Under a lifting tabletop, two rollers run in steel channels as the arms swing. Design the roller.

It turns on a fixed steel journal of 15.8 mm diameter, 18 mm long from its shoulder. Measured outward from the journal's shoulder, the channel's web is 21 mm away. The channel is 49 mm high inside, with inside bend radii of 3 mm where web and flanges meet. The roller must pass freely between the flanges, yet stop the top from lifting noticeably. It also takes the top's side thrust against the web.

Load is up to 1,760 N, nearly at standstill; each lift rolls it 382 mm. Nobody will grease it, and hair and damp get in. It should run quietly on coated steel. Quantity: 2,000 a year.

Acetal runs dry on steel, doesn't rust and is quiet, so the roller needs no separate bush. I turn it from 50 mm rod; 2,000 a year don't call for a mould.

The diameter is 48.2 mm, which leaves 0.8 mm in the channel. The 16 mm bore gives 0.2 mm on the journal.

The rim is 16 mm wide. A hub of 26 mm diameter stands 4 mm proud on the web's side and takes the side thrust. When the hub touches the web, the rim's edge is still 4 mm away from it, clear of the 3 mm bend radius. A plain disc of full width would ride up on that radius. Overall width is 20 mm, so 1 mm of side play remains.

Pressure in the bore stays low: 1,760 N over roughly 15.8 x 18 mm is about 6 MPa.

CAD program (OpenSCAD, mm):

```openscad
// Top roller.

$fn = 96;

top_track = [25, 55, 3];
bore = 16;
roller_w = 16;
track_play = 0.8;
roller_hub = [26, 4];  // diameter, length; stands proud of the rim and takes side thrust on the channel's web

eps = 0.01;

function roller_d(size) = size[1] - 2 * size[2] - track_play;

hub_d = roller_hub[0];
hub_length = roller_hub[1];

difference() {
    union() {
        cylinder(d = roller_d(top_track), h = roller_w);
        cylinder(d = hub_d, h = roller_w + hub_length);
    }
    translate([0, 0, -eps])
        cylinder(d = bore, h = roller_w + hub_length + 2 * eps);
}
```
